Link a quarter-turn air actuator to the wrist shaft of a picker. Distances run from the actuator's face.

The actuator has a 14 mm square socket to ISO 5211, 18 mm deep. A fixed plate with a 34 mm bore covers the first 20 mm in front of it. The shaft's end is 19.98 mm across from 27 to 53 mm, where a 30 mm shoulder begins. An 8 mm cross hole goes through it at 39 mm.

Two switches, each from 20 to 47 mm, have their sensing faces 26 mm off the axis. They stand 90 degrees apart, each square to a flat of the socket at the ends of the swing. They need something steel to pass them within about 2 mm at the ends of the swing.

Torque is up to 38 N m, reversing over 90 degrees. We need 40 yearly.

With 38 N m going through a 14 mm square, the square is the narrowest section: 38,000 / (0.208 x 13.9³) gives about 68 MPa in shear. Turned 42CrMo4 has ample strength for that, reversing.

The square is milled to 13.9 mm from an 18 mm spigot, which rounds its corners. It is 16 mm long; with the body 1 mm off the actuator's face, 15 mm engages and the end stays clear of the socket's floor.

The body is 32 mm across, leaving 1 mm all round in the plate's bore, and 52 mm long, so it ends at the shaft's shoulder. Its 20 mm socket is 28 mm deep, 2 mm more than the shaft needs.

An 8 mm cross hole, reamed together with the shaft, takes a spring pin. A 40 mm pin can stand 8 mm out on one side, reaching 24 mm from the axis, and so serves as the switches' flag.

The model, in FreeCAD:

```python
"""Coupling. z runs toward the shaft from the body's end, which lies 1 mm in front of the actuator's face.
Names in _X count from the picker's own zero, with the actuator's face at MOUNT_X."""

import FreeCAD as App
import Part
from FreeCAD import Vector

LEAD_IN = 0.5
MOUNT_X = 133
SQUARE = 14
SQUARE_PLAY = 0.1
COUPLING_D, COUPLING_L, COUPLING_BORE, COUPLING_DEPTH, SQUARE_L, CROSS_PIN_X, PIN_D = 32, 52, 20, 28, 16, 172, 8
COUPLING_X = MOUNT_X + 1


def spun(profile):
    """A body of revolution about z from (diameter, z) points."""
    points = [Vector(d / 2, 0, z) for d, z in profile]
    face = Part.Face(Part.makePolygon(points + points[:1]))
    return face.revolve(Vector(0, 0, 0), Vector(0, 0, 1), 360)


def solid_of(profile):
    return [(0, profile[0][1]), *profile, (0, profile[-1][1])]


COUPLING = [(17, -SQUARE_L), (18, LEAD_IN - SQUARE_L), (18, 0), (COUPLING_D - 1, 0), (COUPLING_D, LEAD_IN), (COUPLING_D, COUPLING_L - LEAD_IN), (COUPLING_D - 1, COUPLING_L)]
COUPLING_SOCKET = [(COUPLING_BORE + 1, COUPLING_L), (COUPLING_BORE, COUPLING_L - LEAD_IN), (COUPLING_BORE, COUPLING_L - COUPLING_DEPTH)]

part = spun(solid_of(COUPLING + COUPLING_SOCKET))

flat = Part.makeBox(SQUARE, 2 * SQUARE, SQUARE_L, Vector((SQUARE - SQUARE_PLAY) / 2, -SQUARE, -SQUARE_L))
for i in range(4):
    part = part.cut(flat.rotated(Vector(0, 0, 0), Vector(0, 0, 1), 90 * i))

cross_pin = Part.makeCylinder(PIN_D / 2, 2 * COUPLING_D, Vector(-COUPLING_D, 0, CROSS_PIN_X - COUPLING_X), Vector(1, 0, 0))
part = part.cut(cross_pin)

result = part.removeSplitter()
Part.show(result)
```
